A plug-in feeder unit must be earthed before its phases touch the bus and until after they part, by a contact that joins its steel back panel to a 6.35 mm thick earth bar, edge on. The bar's centre plane and the back of the panel are the datums: the phase contacts grip their bars 64 mm behind the panel and this one must grip at least 5 mm further out, while a bare pad on the panel has two M5 threads on the bar's centre plane, 28 and 41 mm above the contact's axis. A separate steel spring, riveted on with a 3 mm rivet, presses 70 N on each side of the bar; plugging in pushes with up to 140 N if the bar is askew, a fault may send 18 kA through for some 50 ms, and the run is 2,000 a year.

Making first is a matter of length: the jaw's floor stands 26 mm off the panel, which puts its throat at 70 mm, 6 mm ahead of the phases. Jaw and foot are one piece of 2 mm CuCr1Zr. At 2,000 a year it is laser cut and bent, which saves a blanking tool, and then tinned.

- **Jaw:** formed 5 mm open, it grips the 6.35 mm bar. An 8 degree ramp keeps the push low, and a 35 degree flare gathers the bar.
- **Cranked foot, 24 mm wide:** it steps back to the panel and lies flat on the pad, with 5.5 mm holes for both screws. A 140 N push bends it where it leaves the panel, 21 mm from the axis: 140 x 21 / 16 = 184 MPa, which this alloy bears.
- **Section, 24 x 2 = 48 mm²:** I estimate a rise of about 50 K in the fault, still to be tested.

CAD program (CadQuery, mm):

```python
"""Earth stab. The jaw with a cranked foot, which is bolted to a bare pad on the back panel.

Origin: on the contact's axis, under the jaw's floor; z points toward the bus, y up, and the panel's back lies at z = -26.
"""

from math import cos, radians, sin, tan
import cadquery as cq

CORNER_R = 1
M3 = 3
M4 = 4
M5 = 5
CLEAR = {M3: 3.2, M4: 4.5, M5: 5.5}
STAB_T, STAB_R, STAB_ROOT, STAB_NECK, STAB_LEAN = 2, 3, 22, 16, 19
STAB_GAP, STAB_SHOULDER, STAB_THROAT = 5, 9, 44
STAB_RAMP, STAB_RAMP_ANGLE = 12, 8  # the bar spreads the jaw on this shallow stretch
STAB_FLARE, STAB_FLARE_ANGLE = 11, 35  # the mouth, 19 wide with the spring on, gathers a bar that is 6.3 off its middle
STAB_TAB = (24, 24)
BACKUP_T = 1.5
BASE_STANDOFF = 12
BLOCK_WALL = 4
RAIL_H = 2.5
STAB_FLOOR = RAIL_H + BACKUP_T
BASE_FACE = BASE_STANDOFF + BLOCK_WALL
EARTH_Z = 25
EARTH_SCREWS_Z = (53, 66)
EARTH_KNEE_Z, EARTH_TOP, EARTH_AHEAD = 42, 74, 6  # it stands ahead of the phases, so it makes first and breaks last
EARTH_STANDOFF = BASE_FACE + STAB_FLOOR + EARTH_AHEAD
REARWARD = (0, 1, 0)


def outline(*corners):
    """A polygon through (u, v) or (u, v, corner radius)."""
    points = [c[:2] for c in corners]
    sketch = cq.Sketch().polygon(points + points[:1])
    for u, v, radius in (c for c in corners if len(c) == 3):
        sketch = sketch.reset().vertices(cq.selectors.NearestToPointSelector((u, v, 0))).fillet(radius)
    return sketch.reset()


def bent(path, thickness, radius):
    """The section of a sheet that is bent along the middle line path, with that inner radius."""
    points = [cq.Vector(*p) for p in path]
    ways = [(b - a).normalized() for a, b in zip(points, points[1:])]
    faces = {1: [], -1: []}
    for point, before, after in zip(points, ways[:1] + ways, ways + ways[-1:]):
        mitre = cq.Vector(0, 0, 1).cross(before + after) * (thickness / 2 / (1 + before.dot(after)))
        turn = before.cross(after).z
        for hand, corners in faces.items():
            corner = point + mitre * hand
            rounded = (radius if turn * hand > 0 else radius + thickness,) if abs(turn) > 1e-6 else ()
            corners.append((corner.x, corner.y, *rounded))
    return outline(*faces[-1], *reversed(faces[1]))


_LEAN, _RAMP, _FLARE = radians(STAB_LEAN), radians(STAB_RAMP_ANGLE), radians(STAB_FLARE_ANGLE)
THROAT_X = STAB_GAP / 2 + STAB_T + STAB_R - (STAB_R + STAB_T / 2) * cos((_RAMP - _LEAN) / 2) / cos((_RAMP + _LEAN) / 2)


def arm_x(z):
    """The middle of a stab's arm at that height."""
    return THROAT_X + (STAB_THROAT - z) * tan(_LEAN)


def jaw():
    """A U whose arms lean in on the bus bar, each with a ramp and a flared tip. Origin: under the middle of its floor."""
    # Drawn as formed, 5 open: its spring closes it to 3.6, and the bar opens it to 6.35
    mid, root = STAB_T / 2, STAB_ROOT / 2
    lead_in = STAB_RAMP + STAB_FLARE
    knee = (THROAT_X + sin(_RAMP) * STAB_RAMP, STAB_THROAT + cos(_RAMP) * STAB_RAMP)
    tip = (knee[0] + sin(_FLARE) * STAB_FLARE, knee[1] + cos(_FLARE) * STAB_FLARE)
    path = [(0, mid), (arm_x(mid), mid), (THROAT_X, STAB_THROAT), knee, tip]
    shoulder, neck, beyond = [(z - mid) / cos(_LEAN) for z in (STAB_SHOULDER, STAB_THROAT - STAB_R, STAB_THROAT + lead_in)]

    half = cq.Workplane("XZ", origin=(0, root, 0)).placeSketch(bent(path, STAB_T, STAB_R)).extrude(STAB_ROOT)
    taper = (  # the arm tapers toward the throat
        cq.Workplane(cq.Plane((arm_x(mid), 0, mid), REARWARD, (cos(_LEAN), 0, sin(_LEAN))))
        .workplane(offset=-lead_in)
        .polyline([(root, shoulder), (root, beyond), (STAB_NECK / 2, beyond), (STAB_NECK / 2, neck)])
        .close()
        .extrude(2 * lead_in)
    )
    half = half.cut(taper).cut(taper.mirror("XZ"))
    hole = cq.Workplane("XY").circle(CLEAR[M3] / 2).extrude(STAB_T)
    return half.union(half.mirror("YZ")).cut(hole)


mid, knee = STAB_T / 2, EARTH_KNEE_Z - EARTH_Z
foot = [(STAB_ROOT / 2, mid), (knee, mid), (knee, mid - EARTH_STANDOFF), (EARTH_TOP - EARTH_Z, mid - EARTH_STANDOFF)]
crank = (
    cq.Workplane("YZ", origin=(-STAB_TAB[0] / 2, 0, 0))
    .placeSketch(bent(foot, STAB_T, STAB_R))
    .extrude(STAB_TAB[0])
    .edges("|Z and >Y")
    .fillet(CORNER_R)
)
screws = (
    cq.Workplane("XY", origin=(0, 0, -EARTH_STANDOFF))
    .pushPoints([(0, z - EARTH_Z) for z in EARTH_SCREWS_Z])
    .circle(CLEAR[M5] / 2)
    .extrude(STAB_T)
)

result = jaw().union(crank).cut(screws)
```
